Inside each switch of a hoist control, a moving bar joins two fixed contacts and so closes the circuit.

Datum: the bar's centre; y along it.
- Two silver rivet contacts with 1.3 mm shanks, 12 mm apart on the y axis, on one face.
- It crosses a plastic slide through a window 4.4 mm wide and 5 mm long in y.
- A coil spring, 3.6 mm outside and 3.0 mm inside diameter, presses on its middle with 1.6 N, on the face away from the contacts. The spring has to stay central.
- The chamber round it is 16.8 mm long.
- It is used with the contacts facing down in some switches and up in others.
- 10 A continuous at 230 V.
- 390,000 a year.

Brass C260 conducts well enough, is stiff and takes riveting. A progressive die pierces, half-shears and blanks the bar from 1 mm strip, which suits 390,000 a year.

The bar is 16.2 × 4 mm with corners rounded by 1 mm. That leaves 0.3 mm at each end of the chamber and 0.2 mm on each side of the window.

At a rivet hole the section is (4 - 1.3) × 1 = 2.7 mm², so 10 A gives 3.7 A/mm². The 12 mm between the contacts has about 0.2 mΩ and loses only 0.02 W.

The spring bends the bar with 1.6 × 12 / 4 = 4.8 N mm. Counting only the 1.6 mm of width beside the spring seat, that is 18 MPa.

The seat is a 2.4 mm pip, half-sheared 0.5 mm out of the strip. It centres the spring's 3 mm bore without another piece. Turned over together with its spring, the same bar serves the switches whose contacts face up.

The part in build123d (millimetres):

```python
"""Bridge."""

from build123d import *

STRIP = 1
BRIDGE_L, BRIDGE_W, PIP_D, PIP_H = 16.2, 4, 2.4, 0.5
TIP_Y = 6
TIP_SHANK = 1.3
CUT = Mode.SUBTRACT
UP = (Align.CENTER, Align.CENTER, Align.MIN)

with BuildPart() as bridge:
    with BuildSketch():
        RectangleRounded(BRIDGE_W, BRIDGE_L, STRIP)
    extrude(amount=STRIP)
    with GridLocations(0, 2 * TIP_Y, 1, 2):
        Hole(TIP_SHANK / 2)
    Cylinder(PIP_D / 2, STRIP + PIP_H, align=UP)  # half-sheared spring seat
    Cylinder(PIP_D / 2, PIP_H, align=UP, mode=CUT)

result = bridge.part
```
